Needed: a pivot for the end eye of a damper or gas spring, at three places on a steered vehicle.

- The eye is 10 mm thick, with a bore of 8.1 mm. Its near face must stand 9 mm off the plate that carries the pivot, so that the strut's body swings clear.
- The plates are steel, 8 or 10 mm thick, each with a 10 mm hole. They belong to welded frames that are powder coated.
- Nothing may stand out behind the plate.
- The strut loads the pivot across its axis, at the middle of the eye, with up to 900 N.
- The eye turns through part of a circle, and must be replaceable on site with hand tools.
- Dry indoor use.
- Three per vehicle, 360 a year.

A stepped pin turned from S355 bar does all of this in one piece, and can be welded in with the frame.

- **Foot:** 9.8 mm across and 6 long. It stops 2 or 4 mm short of the plate's back, and that pocket takes a plug weld, so nothing stands out.
- **Collar:** 14 mm across and 9 long. It sets the eye's distance and seats square on the plate.
- **Journal:** 7.95 mm for the 8.1 bore, masked during coating.
- **Groove:** for an 8 mm circlip, with 0.4 mm of end play beyond the eye. The clip comes off with pliers.

The load acts 14 mm from the plate: 900 × 14 = 12.6 N m. If the 9.8 mm foot took it all, without help from the collar, it would see 136 MPa. The journal, with a 5 mm lever, sees 91 MPa. Both are well below 355. Chamfers of 0.5 lead the pin into hole and eye.

The model, in FreeCAD:

```python
"""Damper pin."""

import FreeCAD as App
import Part
from FreeCAD import Vector

DECK_T = 8
RUN = 0.05
WELD_GAP = 0.2
END_PLAY = 0.4  # behind a circlip, where the stack is welded or bought
CIRCLIP = {8: (7.6, 0.8, 1.5), 11: (10.5, 1, 1.8), 12: (11.5, 1, 1.8), 15: (14.3, 1, 2.2), 17: (16.2, 1, 2.3), 20: (19, 1.2, 2.6), 25: (23.9, 1.2, 3)}  # DIN 471: groove, thickness, width
EYE_PIN = 8
EYE_T = 10
EYE_COLLAR = 9


def outline(*corners):
    """A closed face in the XZ plane through corners (u, v)."""
    points = [Vector(u, 0, v) for u, v in corners]
    return Part.Face(Part.makePolygon(points + points[:1]))


def stepped(*steps):
    """Half the section of a turned piece that stands on z = 0, from (diameter, length) of each step."""
    corners, z = [(0, 0)], 0
    for d, length in steps:
        corners += [(d / 2, z), (d / 2, z + length)]
        z += length
    return outline(*corners, (0, z))


def turned(section):
    return section.revolve(Vector(0, 0, 0), Vector(0, 0, 1), 360)


def chamfer_ends(piece, size):
    circles = [e for e in piece.Edges if isinstance(e.Curve, Part.Circle)]
    heights = [e.CenterOfMass.z for e in circles]
    low, high = min(heights), max(heights)
    rims = [e for e, z in zip(circles, heights) if z - low < 1e-4 or high - z < 1e-4]
    return piece.makeChamfer(size, rims)


def circlip_groove(d, z):
    """The groove for a circlip whose bearing face lies at z."""
    floor, t, _ = CIRCLIP[d]
    return turned(outline((floor / 2, z), (d, z), (d, z + t + 0.1), (floor / 2, z + t + 0.1)))


collar = EYE_COLLAR

pin = turned(stepped((10 - WELD_GAP, DECK_T - 2), (14, collar), (EYE_PIN - RUN, EYE_T + 4)))
pin = chamfer_ends(pin, 0.5)
pin = pin.cut(circlip_groove(EYE_PIN, DECK_T - 2 + collar + EYE_T + END_PLAY))

result = pin
Part.show(result)
```
